This is the top of a narrow, sealed pipe crawler. Weight up here makes the car roll, so keep it light. Measure from the centre of the outer face, y lengthwise, z into the body.

Side plates bear at x ±22, with M3 screws at z 4, y ±15.28, ±45.83, ±76.39 and ±106.94. End plates bear at y ±132.5 on 3 mm pins at x ±10, z 3. Two sprung-arm brackets sit on the outer face. Each has two short M3 screws, at x ±10.5, y ±69.5, and two M3 stop screws, at x ±9, y ±109. The stop screws reach 11.6 mm into the lid and are turned out by up to 7.6 mm in use. Each arm's spring gives up to 0.9 N m.

Below, the gearboxes begin at z 22. A cable clip 11 mm wide stands on the centre line at y −106.5 and reaches up to z 14. Water must stay out. 200 a year.

Stop screws that reach 11.6 mm deep won't fit in a plate of sensible weight, so the plate is 8 mm thick and grows local lugs, which reach to z 15, only under those screws. Their threads are 12.4 mm deep in blind holes of 13.2 mm, which leaves 1.8 mm of metal against water. Turned out by 7.6 mm, a screw still holds by 4 mm.

The rest is emptied to a 1.5 mm skin. Pockets up to 38 mm wide leave 3 mm edges, with ribs where the side screws and bracket screws need thread. A slot 12 mm wide runs down the middle. It cuts the ribs where they carry no screw, and parts each lug in two so that the 11 mm cable clip fits between the halves.

It is milled from 6061-T6 flat bar in two set-ups. The edge holes are drilled afterwards in a jig.

CAD program (CadQuery, mm):

```python
"""Lid. Outer face on z = 0."""

import cadquery as cq

CORE = {2: 1.6, 3: 2.5, 4: 3.3}
M3_TAP, M3_DRILL = 5.8, 6.6  # blind M3 holes: depth of thread and of core hole
SHORT_THREAD = (5.3, 6.2)  # the same, for the brackets' short screws
BODY_L = 285
BODY_W = 50
FRONT_Y = -20
MID_Y = FRONT_Y + BODY_L / 2
SIDE_T = 3
FRAME_W = BODY_W - 2 * SIDE_T
RAIL_T = 8
LID_SKIN = 1.5
END_T = 10
INNER_L = BODY_L - 2 * END_T
PIN_D = 3
PIN_HOLE = 4.5
PIN_X = 10
PIN_Z = 3
SILL_L = 7
CHANNEL_W = 26
BAY_W = 38
SPINE_W = 12
RIB_W = 7
POCKET_R = 3.2
RIB_R = 1.5
LUG_W, LUG_H, LUG_THREAD = 25, 15, (12.4, 13.2)  # lugs under the lid hold the stop screws' blind threads
SIDE_SCREWS = 10
SIDE_PITCH = (BODY_L - END_T) / (SIDE_SCREWS - 1)
SCREW_YS = [(k - (SIDE_SCREWS - 1) / 2) * SIDE_PITCH for k in range(SIDE_SCREWS)]  # from the body's middle
HINGE_Y = 24.5
STOP_SCREWS, TOE_SCREWS = [(x, -11) for x in (-9, 9)], [(x, 28.5) for x in (-10.5, 10.5)]


def bore(plane, origin, places, d, depth):
    """Round cutters that go from each place along the plane's normal, or against it if depth is negative."""
    return cq.Workplane(plane, origin=origin).pushPoints(places).circle(d / 2).extrude(depth)


def tapped(plane, origin, places, size, depth=M3_TAP, drilled=M3_DRILL, way=1):
    """A blind thread at each place, with its core hole."""
    thread = bore(plane, origin, places, size, way * depth)
    return thread.union(bore(plane, origin, places, CORE[size], way * drilled))


def block(width, span, height):
    """A block on the lid's skin, centred in x, from span[0] to span[1] in y."""
    return (
        cq.Workplane("XY", origin=(0, sum(span) / 2, LID_SKIN))
        .rect(width, span[1] - span[0])
        .extrude(height)
    )


def panel(width, span, radius, height):
    """A block with rounded corners."""
    return block(width, span, height).edges("|Z").fillet(radius)


def on_lid(screws):
    """The places of these screws of both brackets."""
    return [(x, way * (HINGE_Y + y - MID_Y)) for way in (1, -1) for x, y in screws]


def lid_pockets():
    """Pockets between the ribs that take the bracket screws, with a bay between each two side screws."""
    first, second = (abs(on_lid(screws)[0][1]) for screws in (STOP_SCREWS, TOE_SCREWS))
    half = RIB_W / 2
    pockets = block(CHANNEL_W, (half - second, second - half), RAIL_T)
    for a, b in zip(SCREW_YS[2:-3], SCREW_YS[3:-2]):
        a, b = max(a, -second) + half, min(b, second) - half
        pockets = pockets.union(block(BAY_W, (a, b), RAIL_T))
    pockets = (
        pockets.edges("|Z")
        .filter(lambda e: abs(e.Center().x) > BAY_W / 2 - 0.01)
        .fillet(POCKET_R)
    )
    pockets = (
        pockets.edges("|Z")
        .filter(lambda e: abs(abs(e.Center().x) - CHANNEL_W / 2) < 0.01)
        .fillet(RIB_R)
    )
    for a, b in ((SCREW_YS[-3] + half, SCREW_YS[-2] - half), (first + half, INNER_L / 2 - SILL_L)):
        for span in ((a, b), (-b, -a)):
            pockets = pockets.union(panel(BAY_W, span, POCKET_R, RAIL_T))
    return pockets


def lid_spine():
    """The ribs are cut through between the bracket screws, to keep the top light."""
    return panel(SPINE_W, (SILL_L - INNER_L / 2, INNER_L / 2 - SILL_L), POCKET_R, LUG_H)


def lid_lugs():
    """A bar across each pair of stop screws; the spine parts it in two."""
    places = [(0, y) for _, y in on_lid(STOP_SCREWS[:1])]
    return cq.Workplane("XY").pushPoints(places).rect(LUG_W, RIB_W).extrude(LUG_H)


part = (
    cq.Workplane("XY")
    .box(FRAME_W, INNER_L, RAIL_T, centered=(True, True, False))
    .union(lid_lugs())
    .cut(lid_pockets())
    .cut(lid_spine())
)
for s in (-1, 1):
    # side screws' threads
    side = [(y, 0) for y in SCREW_YS[1:-1]]
    part = part.cut(tapped("YZ", (s * FRAME_W / 2, 0, RAIL_T / 2), side, 3, way=-s))
    # pins' holes in the lid's ends
    pins = [(-PIN_X, 0), (PIN_X, 0)]
    part = part.cut(bore("XZ", (0, s * INNER_L / 2, PIN_Z), pins, PIN_D, s * PIN_HOLE))
for screws, depths in ((TOE_SCREWS, SHORT_THREAD), (STOP_SCREWS, LUG_THREAD)):
    part = part.cut(tapped("XY", (0, 0, 0), on_lid(screws), 3, *depths))

result = part
```
